Design the winding for a radial magnetic bearing in a vacuum pump. The laminated core already exists.

- Core: 20 mm high, with eight straight poles 14 mm wide, spaced 45° apart. Pole faces lie at radius 24.4 mm, the back iron runs from radius 42 to 50 mm.
- Gap between pole and shaft: 0.4 mm. The shaft is steel, under a laminated ring 6 mm thick.
- Pull: the rotor on its side needs 98 N steadily. A pair of neighbouring poles must reach at least 150 N at 2 A.
- Control: four independent currents, one for each pair of poles.
- Room beyond either end face of the core: 6.4 mm inside radius 28.6 mm, where sensor coils stand, and 9.4 mm outside it.
- Leads leave from one end, near the back iron.
- The winding stands in nitrogen under vacuum.

We need 3,000 windings a year, each for a complete core.

The pull fixes the turns. For 150 N from a pair, each 14 x 20 mm pole must pull 150 / (2 x cos 22.5°) = 81 N, which takes 0.85 T in the gap. The gap alone needs 0.85 x 0.0004 / (4π x 10⁻⁷) = 271 ampere-turns a pole. The back iron carries 0.85 x 14 / 8 = 1.5 T, and about 1.6 T with leakage. There the steel needs some 4,000 A/m, or 50 ampere-turns a pole over half of the 25 mm between poles. The shaft and its ring add about 15. That makes 336, and 180 turns on each pole give 360 at 2 A. The iron's share is an estimate, so the pull must be measured on the first winding.

The copper coils are wound in place, with 0.1 mm left round each pole. Each is 22 mm wide and runs from radius 27 to 40 mm. At 27 mm neighbours are 0.3 mm apart; at 40 mm the outer corners nearly reach the back iron. The side of a coil offers 3.9 x 13 = 51 mm², or 0.28 mm² a turn with insulation.

The coils stand 5 mm beyond the core at each end, clear of the sensors. They are joined in series by pairs. Their leads form a ring at radius 36 to 41 mm, where the room is higher.

The model, in FreeCAD:

```python
"""Radial winding. Eight pole coils, in series by pairs, with their leads laced into a ring."""

import FreeCAD as App
import Part
from FreeCAD import Vector

CORE_H = 20
POLE_W = 14


def centred_box(length, width, height):
    corner = Vector(27, -width / 2, (CORE_H - height) / 2)
    return Part.makeBox(length, width, height, corner)


coil = centred_box(13, POLE_W + 8, CORE_H + 10)
coil = coil.makeFillet(4, [e for e in coil.Edges if e.BoundBox.XLength > 1])
coil = coil.cut(centred_box(13, POLE_W + 0.2, CORE_H + 0.2))

coils = [coil.rotated(Vector(0, 0, 0), Vector(0, 0, 1), 22.5 + 45 * i) for i in range(8)]
ring = Part.makeCylinder(41, 3, Vector(0, 0, -7)).cut(Part.makeCylinder(36, 3, Vector(0, 0, -7)))
winding = ring.multiFuse(coils).removeSplitter()

result = winding
Part.show(result)
```
